Round sleeve between a pipette's handle and its removable head. It strips the tips when pushed down, and is the grip for undoing the head. Datum: pipette axis, y = 0 at the handle's foot.
- A 2.5 mm rod, 9.3 mm off the axis, pushes its top down from y -0.4 with up to 35 N, at any angle of the sleeve.
- Inside: a coupling nut, 15.8 mm across, y -7.5 to 5, with six grooves 1.9 mm wide and about 0.8 mm deep, open below and ending at y -0.2. Undoing it takes 300 N mm.
- Through the middle: a 9.2 mm tube.
- The head's case must follow it up and down yet turn freely on it. The case's top wall is 1.6 mm thick, from y -11 down, with an 18.8 mm hole, and closes round the sleeve in two halves.
- A spring, 14.2 mm outside, lifts it at y -9.
- Travel 6 mm, stopped on the head's carrier at y -21.
- Autoclaved at 121 °C; 10,000 a year.

Polypropylene stands the steam and slides well, and the stepped shape is cheap only as a moulding. Two side slides form the groove for the case.

The top is a ring from 8.0 to 10.85 mm radius, or 10.65 mm at the flutes, so the rod finds a flat rim wherever the sleeve has turned. Six splines, 1.6 mm wide, stand into the bore and slide in the nut's grooves. At 300 N mm each carries about 7 N. After the full 6 mm they still overlap the nut by 1.1 mm.

The outside is 22.5 mm with six shallow flutes for the fingers. At y -11 it steps in to an 18.6 mm neck, 1.9 mm high, which gives the case's wall 0.3 mm of end play to turn in. The shoulder above pushes the case down, and the 21 mm flange below lifts it again.

An inner ledge, 1.2 mm thick, takes the spring. The foot ends at y -15, so the carrier stops it after exactly 6 mm.

CAD program (CadQuery, mm):

```python
"""Neck sleeve. It slides with the case to strip the tips. It also turns in the case, and its splines then turn the coupling nut."""

import cadquery as cq

DRAFT = 0.6
EJECT = 6
CARRIER_TOP = -21
NUT_D = 15.8
NUT_FOOT = -7.5
SPLINES, SPLINE_WIDTH, SPLINE_R = 6, 1.6, 7.2
CASE_TOP = -11
CASE_WALL = 1.6
SLEEVE_D, SLEEVE_TOP, SLEEVE_NECK_D, SLEEVE_LEDGE, SLEEVE_GROOVES = 22.5, -0.4, 18.6, -9, 6


def across(y):
    """The plane square to the pipette's axis at y, facing up towards the handle."""
    return cq.Plane(origin=(0, y, 0), xDir=(1, 0, 0), normal=(0, 1, 0))


def turned(*profile):
    """The solid of a profile of (radius, y) about the pipette's axis."""
    return cq.Workplane("XY").polyline(profile).close().revolve(360, (0, 0, 0), (0, 1, 0))


r, neck, foot, groove = SLEEVE_D / 2, SLEEVE_NECK_D / 2, CARRIER_TOP + EJECT, CASE_TOP - CASE_WALL - 0.3
bore, floor = NUT_D / 2 + 0.05, NUT_FOOT - 0.3

body = turned((bore + 0.08, SLEEVE_TOP), (r - 0.4, SLEEVE_TOP), (r - 0.1, SLEEVE_TOP - 0.3), (r, CASE_TOP), (neck, CASE_TOP), (neck, groove),
              (neck + 1.2, groove), (neck + 1.2, foot), (7.7, foot), (7.5, SLEEVE_LEDGE), (5, SLEEVE_LEDGE), (5, floor), (bore, floor))

splines = (
    cq.Workplane(across(floor))
    .polarArray(SPLINE_R, 0, 360, SPLINES)
    .rect(2, SPLINE_WIDTH, centered=(False, True))
    .extrude(SLEEVE_TOP - floor, taper=DRAFT)
)

grooves = (
    cq.Workplane("XZ")
    .polarArray(r + 0.3, 0, 360, SLEEVE_GROOVES)
    .circle(0.9)
    .extrude(-CASE_TOP, taper=2.5)
)

result = body.union(splines).cut(grooves)
```
